The camera head of a toy quadcopter needs a front cover that gives it a clean face and guards the lens when the craft is set down nose first.

- The head's front is flat, 22.4 x 11.6 mm, with corners of 1.8 mm radius. Take its centre as datum.
- The lens is 4.8 mm across, centred 5.3 mm to one side at mid-height. It ends 0.1 mm behind the flat, and its view must stay clear.
- The head tilts about an axis 8.3 mm behind the flat and 4.8 mm above its lower edge. The cover's lower edge may not reach farther than 10 mm from that axis, which leaves 1 mm to the floor.
- There is no room for screws.
- 100,000 a year, at the lowest cost.

A flat cover without screws is a job for self-adhesive film, cut by a die. I use polycarbonate, which is tough enough for knocks on the floor.

The plate is 21.8 x 11 mm with corners of 1.6 mm. That leaves a margin of 0.3 mm all round, so a plate stuck on slightly askew does not overhang.

Thickness has two limits. It should stand clearly in front of the lens, yet the lower edge must keep inside the 10 mm sweep. At 0.5 mm the lens lies 0.6 mm behind the outer face. The lower edge is then 8.8 mm in front of the axis and 4.5 mm below it, which is 9.9 mm away.

The view passes through a plain hole of 4.9 mm, so no film or adhesive lies before the lens.

CAD program (build123d, mm):

```python
"""Faceplate."""

from functools import cache
from build123d import *

CUT = Mode.SUBTRACT
LENS_AT = (5.3, 1)
FACEPLATE = (21.8, 11, 0.5)
FACEPLATE_CORNER = 1.6
FACEPLATE_HOLE = 4.9


@cache
def make_faceplate():
    with BuildPart() as plate:
        with BuildSketch():
            RectangleRounded(*FACEPLATE[:2], FACEPLATE_CORNER)
            with Locations((LENS_AT[0], 0)):
                Circle(FACEPLATE_HOLE / 2, mode=CUT)
        extrude(amount=FACEPLATE[2])
    return plate.part


result = make_faceplate()
```
